- Holds the fixed optics of a motor encoder and carries its board; surroundings near 100 °C.
- Datum: the bracket's face and the shaft's axis.
- Bracket: a centring boss 41 mm across and 1.5 high; three M3 threads on a 56 mm circle at 0°, 120° and 240°; a 2.6 mm hole, 1.6 deep, at 0° and 24 mm radius.
- Turning inside: a 25 mm collar up to 3.3 mm, a 19.5 mm hub above it, and a 38 mm glass disc with its face at 11.6 mm, bonded to the hub after the holder and the slit plate are in place.
- At 270° and 16 mm radius: a 3 mm LED, 5.2 mm long with a 3.8 x 1 mm flange, shining at a slit plate 4.4 x 4.4 x 1 mm that ends 0.5 mm from the disc.
- The LED's two leads rise through the board at 25.5 mm radius.
- Board: 57 mm across, underside at 14.6 mm, three 2.2 mm tapping screws on a 50 mm circle at 60°, 180° and 300°.
- Room: 33 mm radius.
- 60,000 a year.

Half a millimetre between fixed and turning glass calls for a stiff material that keeps its size when hot. PPS-GF40 does that, and moulds all the seats in one piece.

The body is a ring with a 1.8 mm wall. It fits the bracket's boss with 0.1 mm of play and keeps dust off the disc. An inner floor at 7 mm carries the LED's pod; its 26 mm hole lets the holder pass over the 25 mm collar.

The LED enters the pod from below until its flange stops it. The slit plate lies on top in a nest 4.7 mm square, with 0.15 mm of room each side so that it can be set before it is bonded. A notch in the ring's foot lets the leads out.

Three ears take the M3 screws, and a tapered peg sets the angle. Three posts, tied to the ring by webs, carry the board. Their holes are cored from both ends, which keeps the pins short.

The part in CadQuery (millimetres):

```python
"""Optics holder. A ring that keeps dust off the disc, holds LED and slit plate, and carries the board."""

import math
import cadquery as cq

BRACKET_REAR = 86
CORE_DRAFT = 3
MOULD_DRAFT, PIN_DRAFT = 1, 0.6
CLEAR_M3 = 3.4
DOWEL_D = 2.5
HOLDER_PEG_AT = (24, 0)
HOLDER_PEG_L = 1.2
SHIM_T = 0.5
PLATFORM_AT = 87
OPTICS_PILOT_D = 41
EAR_CIRCLE = 56
EAR_COUNT = 3
TRACK_R = 16
HUB_AT = BRACKET_REAR + SHIM_T
HUB_L = 12.1
DISC_AT = HUB_AT + HUB_L
SLIT_GAP = 0.5
SLIT_W, SLIT_T, SLIT_ROOM = 4.4, 1, 0.15
HOLDER_WALL, HOLDER_H, HOLDER_PLAY = 1.8, 14.6, 0.1
HOLDER_FLOOR_AT, HOLDER_FLOOR_T, HOLDER_HOLE = 7, 1.8, 26
EAR_D, EAR_T = 7.5, 2.2
POST_CIRCLE, POST_D, POST_TURN = 50, 4.8, 60
TAPPING_HOLE, TAPPING_DEPTH, TAPPING_CLEAR = 1.9, 9, 2.4
POD_D, POD_AT = 6.6, 5.8
LED_D = 3
LED_NOTCH = (5, 3.6)


def tan(degrees):
    return math.tan(math.radians(degrees))


def turned(point, degrees):
    c, s = math.cos(math.radians(degrees)), math.sin(math.radians(degrees))
    return (point[0] * c - point[1] * s, point[0] * s + point[1] * c)


def pinwheel(point, count=4):
    return [turned(point, 360 / count * k) for k in range(count)]


EARS = pinwheel((EAR_CIRCLE / 2, 0), EAR_COUNT)
POSTS = pinwheel(turned((POST_CIRCLE / 2, 0), POST_TURN), EAR_COUNT)


def peg(place, d, start, end, angle=CORE_DRAFT):
    """A round boss or core, d across at its start, that narrows by the draft angle."""
    length = abs(end - start)
    tip = d - 2 * length * tan(angle)
    way = cq.Vector(0, 0, 1 if end > start else -1)
    return cq.Workplane(obj=cq.Solid.makeCone(d / 2, tip / 2, length, cq.Vector(*place, start), way))


SLIT_AT = DISC_AT - SLIT_GAP - SLIT_T
HOLDER_ID = OPTICS_PILOT_D + HOLDER_PLAY
HOLDER_OD = HOLDER_ID + 2 * HOLDER_WALL


def holder_ring():
    lean, floor_top = 2 * tan(MOULD_DRAFT), HOLDER_FLOOR_AT + HOLDER_FLOOR_T
    waist = HOLDER_ID - lean * HOLDER_FLOOR_AT
    # half section through the axis, from (diameter, z) corners
    points = [(HOLDER_ID, 0), (HOLDER_OD, 0), (HOLDER_OD - lean * HOLDER_H, HOLDER_H), (waist + lean * (HOLDER_H - floor_top), HOLDER_H), (waist, floor_top),
              (HOLDER_HOLE + lean * HOLDER_FLOOR_T, floor_top), (HOLDER_HOLE, HOLDER_FLOOR_AT), (waist, HOLDER_FLOOR_AT)]
    return cq.Workplane("XZ").polyline([(d / 2, z) for d, z in points]).close().revolve(360, (0, 0), (0, 1))


def holder_notch():
    """The way out for the LED's leads."""
    return (
        cq.Workplane(origin=(0, -HOLDER_ID / 2, 0))
        .rect(LED_NOTCH[0], 4 * HOLDER_WALL)
        .extrude(LED_NOTCH[1], taper=CORE_DRAFT)
    )


slit = SLIT_AT - PLATFORM_AT
holder = holder_ring()

ear_root = EAR_CIRCLE / 2 - (EAR_CIRCLE - HOLDER_ID - HOLDER_WALL) / 2
ear = (
    cq.Workplane()
    .moveTo(ear_root, -EAR_D / 2)
    .lineTo(EAR_CIRCLE / 2, -EAR_D / 2)
    .threePointArc((EAR_CIRCLE / 2 + EAR_D / 2, 0), (EAR_CIRCLE / 2, EAR_D / 2))
    .lineTo(ear_root, EAR_D / 2)
    .close()
    .extrude(EAR_T, taper=MOULD_DRAFT)
)
for k in range(EAR_COUNT):
    holder = holder.union(ear.rotate((0, 0, 0), (0, 0, 1), 360 / EAR_COUNT * k))

# webs that tie the posts to the ring
webs = (
    cq.Workplane()
    .polarArray((HOLDER_OD + 0.4) / 2, POST_TURN, 360, EAR_COUNT)
    .rect(HOLDER_WALL * 1.4, HOLDER_WALL * 1.4)
    .extrude(HOLDER_H, taper=MOULD_DRAFT)
)
posts = cq.Workplane().pushPoints(POSTS).circle(POST_D / 2 + 0.25).extrude(HOLDER_H, taper=MOULD_DRAFT)
holder = holder.union(webs).union(posts)

holder = holder.cut(cq.Workplane().pushPoints(EARS).circle(CLEAR_M3 / 2).extrude(EAR_T))
holder = holder.union(peg(HOLDER_PEG_AT, DOWEL_D, 0, -HOLDER_PEG_L))
for p in POSTS:
    holder = holder.cut(peg(p, TAPPING_HOLE + TAPPING_DEPTH * tan(PIN_DRAFT), HOLDER_H, HOLDER_H - TAPPING_DEPTH, PIN_DRAFT))
    clearance = cq.Solid.makeCone(TAPPING_CLEAR / 2 + 0.15, TAPPING_CLEAR / 2, HOLDER_H - TAPPING_DEPTH, cq.Vector(*p, 0))
    holder = holder.cut(cq.Workplane(obj=clearance))

# the pod for the LED, with a nest for the slit plate
pod = cq.Sketch().rect(POD_D + 0.6, POD_D).vertices().fillet(1)
pod_at = (0, -TRACK_R - 0.4, HOLDER_FLOOR_AT)
for end in (POD_AT, slit + SLIT_T / 2):
    way = (0, 0, 1 if end > HOLDER_FLOOR_AT else -1)
    holder = holder.union(
        cq.Workplane(cq.Plane(pod_at, (1, 0, 0), way))
        .placeSketch(pod)
        .extrude(abs(end - HOLDER_FLOOR_AT), taper=MOULD_DRAFT)
    )
holder = (
    holder
    .cut(cq.Workplane(origin=(0, -TRACK_R, slit)).rect(SLIT_W + 2 * SLIT_ROOM, SLIT_W + 2 * SLIT_ROOM).extrude(SLIT_T))
    .cut(cq.Workplane(origin=(0, -TRACK_R, 0)).circle(LED_D / 2 + 0.05).extrude(slit))
    .cut(holder_notch())
)

result = holder
```
